- Cushions a patient's lower leg in the metal cuff of a walking trainer.
- The cuff is a U-shaped shell: 122 mm wide inside, 70 mm long along the leg, inside corners of 40 mm radius. Its arms end 65 mm above the inner floor.
- A 40 mm strap passes through a slot in each arm. The slot is 42 mm wide and begins 50 mm above the inner floor.
- The leg presses with up to 300 N.
- No metal edge may touch the leg.
- Worn over clothing or skin, wiped after each patient, replaced when worn.
- 240 a year, plus spares.

Closed-cell foam sheet 6 mm thick is cut flat, bent into the shell and glued. Open cells would soak up sweat and cleaner, and couldn't be wiped clean for the next patient. It needs no mould, and a worn pad is cheap to replace. The blank is about 224 × 80 mm.

Those 80 mm let the pad stand 5 mm past the shell on both sides, and its arms run 8 mm past the shell's ends, so the leg meets foam at every outer edge except the strap's bars, which the strap itself covers. Bent in place, the outside corners follow the shell's 40 mm radius and 110 mm remains inside for the leg. Spread over the 110 × 70 mm that the shell backs, 300 N is about 39 kPa.

Each arm has a 42 mm notch from the strap's slot out to the end. A closed slot would leave foam over the bar that the strap turns round, and the strap would crush it. The notch leaves a 19 mm tongue on each side, which still covers the shell's corners.

The part in FreeCAD (millimetres):

```python
"""Shank cuff pad."""

import math
import FreeCAD as App
import Part
from FreeCAD import Vector

CUFF_SIZES = {"Thigh": (86, 115), "Shank": (66, 180)}
CUFF_W = 70


def channel(t, half, leg, r):
    """A U whose back lies on y = 0, by its outside sizes and its inside radius."""
    ro = r + t
    c = half - ro  # the bends' centres lie at (-c, ro) and (c, ro)
    inner = half - t
    k = math.sqrt(0.5)

    def line(x0, y0, x1, y1):
        return Part.LineSegment(Vector(x0, y0, 0), Vector(x1, y1, 0)).toShape()

    def arc(x0, y0, xm, ym, x1, y1):
        return Part.Arc(Vector(x0, y0, 0), Vector(xm, ym, 0), Vector(x1, y1, 0)).toShape()

    return Part.Face(Part.Wire([
        line(-half, leg, -half, ro),
        arc(-half, ro, -c - ro * k, ro - ro * k, -c, 0),
        line(-c, 0, c, 0),
        arc(c, 0, c + ro * k, ro - ro * k, half, ro),
        line(half, ro, half, leg),
        line(half, leg, inner, leg),
        line(inner, leg, inner, ro),
        arc(inner, ro, c + r * k, ro - r * k, c, t),
        line(c, t, -c, t),
        arc(-c, t, -c - r * k, ro - r * k, -inner, ro),
        line(-inner, ro, -inner, leg),
        line(-inner, leg, -half, leg),
    ]))


CUFF_T = 5
CUFF_FLAT = 21
CUFF_PAD_T = 6
CUFF_STRAP_W = 40
CUFF_SLOT = (-11, -5.75)  # from the cuff's middle; the strap turns round the bar beyond it


def cuff_pad(half):
    section = channel(CUFF_PAD_T, half - CUFF_T, half + 7, half - CUFF_FLAT - CUFF_T - CUFF_PAD_T)
    section.translate(Vector(0, 0, -CUFF_W / 2 - 5))
    body = section.extrude(Vector(0, 0, CUFF_W + 10))
    y0 = half + CUFF_SLOT[0] - CUFF_T
    gap = Part.makeBox(200, 2 * half - y0, CUFF_STRAP_W + 2, Vector(-100, y0, -CUFF_STRAP_W / 2 - 1))
    return body.cut(gap)


pad = cuff_pad(CUFF_SIZES["Shank"][0])

result = pad
Part.show(result)
```
